On two axles of a pipe crawler, a magnet ring tells the electronics how far the wheels have turned. This part carries the ring and fills the space between a clamping washer and a sprocket.

Datum: the washer's bearing face.

- Washer at 0, 15.5 mm across; sprocket face at 6.6 mm. The end screw presses the stack with about 3 kN.
- Axle: 10 mm, with a key 3 mm wide that stands up to 6.2 mm from the axis.
- Magnet ring: bore 15, outside 28, 3 mm thick, brittle, glued on. Its middle must lie 1.7 mm from the datum, under a sensor, and it must take none of the clamping force.
- Inside a sealed, greased housing.
- Two per crawler, 300 a year.

The clamping force must go past the magnet, not through it. The sleeve is 6.6 mm long and has two diameters: a 14.95 mm seat for the ring, 3.2 mm long, and a 16 mm shoulder behind it. Pushed against the shoulder, the 3 mm ring lies from 0.2 to 3.2 mm. The washer is wider than the ring's bore, so without that 0.2 mm it would press on the magnet.

I turn it from stainless 304, which needs no coating that could flake under the clamp. Bore and seat are cut in one chucking, so that the ring runs true under its sensor.

A broached keyway, 3 mm wide and reaching 6.4 mm from the axis, lets the sleeve slide over the key. Its corners leave 0.9 mm of wall under the ring. The seat's section is about 93 mm2, so 3 kN gives 32 MPa.

CAD program (CadQuery, mm):

```python
"""Axle sleeve. On the two chain-driven axles it sits where the two motor-driven ones have a gear, and carries the magnet ring"""

import cadquery as cq

CHAIN_X = 18
SPROCKET_T = 2.8
SPROCKET_X = CHAIN_X - SPROCKET_T / 2
GEAR_HUB_D = 16
AXLE_INNER_D = 10
STACK_X = 10
KEY_W = 3
KEYWAY_TO = 6.4
SLEEVE_L = SPROCKET_X - STACK_X
MAGNET_BORE = 15
MAGNET_SEAT_L = 3.2

keyway = cq.Workplane("XY").rect(KEYWAY_TO, KEY_W, centered=(False, True)).extrude(SLEEVE_L)

sleeve = (
    cq.Workplane("XY")
    .circle((MAGNET_BORE - 0.05) / 2)
    .extrude(MAGNET_SEAT_L)
    .faces(">Z")
    .workplane()
    .circle(GEAR_HUB_D / 2)
    .extrude(SLEEVE_L - MAGNET_SEAT_L)
    .faces(">Z")
    .workplane()
    .hole(AXLE_INNER_D)
    .faces("<Z or >Z")
    .edges()
    .chamfer(0.3)
    .cut(keyway)
)

result = sleeve
```
